A pneumatic slide on a gripper presses an engine block down from above. The arm you are to design carries that force forward, 260 mm from the slide's head plate to a nose plate that touches the block.

Each plate is 31.75 mm thick and is held by two M10 screws, 20 mm above and 20 mm below the arm's centre line. A sensor pad hangs under the arm on two M10 screws, 50 and 210 mm from the head plate.

The nose pushes back with 3 kN, upward, at the middle of the nose plate. The arm should give no more than a few tenths of a millimetre, or the sensors misread. It travels with the tool, so weight matters. Make 400 a year.

The force acts 276 mm from the head plate: 0.83 kN m. A 76.2 mm square bar of 6061-T6 takes that at 11 MPa and bends 0.11 mm, so stiffness is covered with plain stock and no machined faces.

The square's height also serves the joint. The arm pivots on its upper edge, and the lower screw, 58 mm from that edge, takes about 13 kN, well inside an M10 of class 12.9. Its thread is 22 mm deep, because aluminium needs the length.

What is left is sawing to 260 mm, two M10 threads in each end and two in the underside for the pad. Both ends are drilled alike.

The model, in CadQuery:

```python
"""Clamp arm: z runs forward from the head plate along the centre line, y is up."""

import cadquery as cq

PITCH = {3: 0.5, 4: 0.7, 5: 0.8, 6: 1, 8: 1.25, 10: 1.5, 12: 1.75, 14: 1.5, 16: 2, 20: 2.5, 22: 1.5, 24: 3}
TAP_DRILL = {3: 2.5, 4: 3.3, 5: 4.2, 6: 5, 8: 6.8, 10: 8.5, 12: 10.2, 14: 12.5, 16: 14, 20: 17.5, 24: 21}
WAYS = {"+X": ((1, 0, 0), (0, 1, 0)), "-X": ((-1, 0, 0), (0, -1, 0)), "+Y": ((0, 1, 0), (-1, 0, 0)), "-Y": ((0, -1, 0), (1, 0, 0)), "+Z": ((0, 0, 1), (1, 0, 0)), "-Z": ((0, 0, -1), (1, 0, 0))}


def facing(way, x=0, y=0, z=0):
    """A work plane through a point, looking that way out of the metal."""
    return cq.Workplane(cq.Plane(origin=(x, y, z), xDir=WAYS[way][1], normal=WAYS[way][0]))


def tapped(on, spots, size, depth):
    """The metal that tapped holes take away."""
    core, deep = TAP_DRILL[size], depth + 3 * PITCH[size]
    hole = (
        cq.Workplane("XZ")
        .polyline([
            (0, -deep - 0.3 * core),
            (core / 2, -deep),
            (core / 2, -depth),
            (size / 2, -depth),
            (size / 2, 0),
            (0, 0),
        ])
        .close()
        .revolve(360, (0, 0), (0, 1))
        .val()
    )
    return on.pushPoints(spots).eachpoint(lambda loc: hole.moved(loc), useLocalCoordinates=True)


CLAMP_BAR = 76.2
CLAMP_LONG = 260
CLAMP_HOLES = [(0, -20), (0, 20)]
PAD_SCREWS = [(0, 50), (0, 210)]

result = (
    cq.Workplane("XY")
    .box(CLAMP_BAR, CLAMP_BAR, CLAMP_LONG, centered=(True, True, False))
    .cut(tapped(facing("-Z"), CLAMP_HOLES, 10, 22))
    .cut(tapped(facing("+Z", z=CLAMP_LONG), CLAMP_HOLES, 10, 22))
    .cut(tapped(facing("-Y", y=-CLAMP_BAR / 2), PAD_SCREWS, 10, 22))
)
```
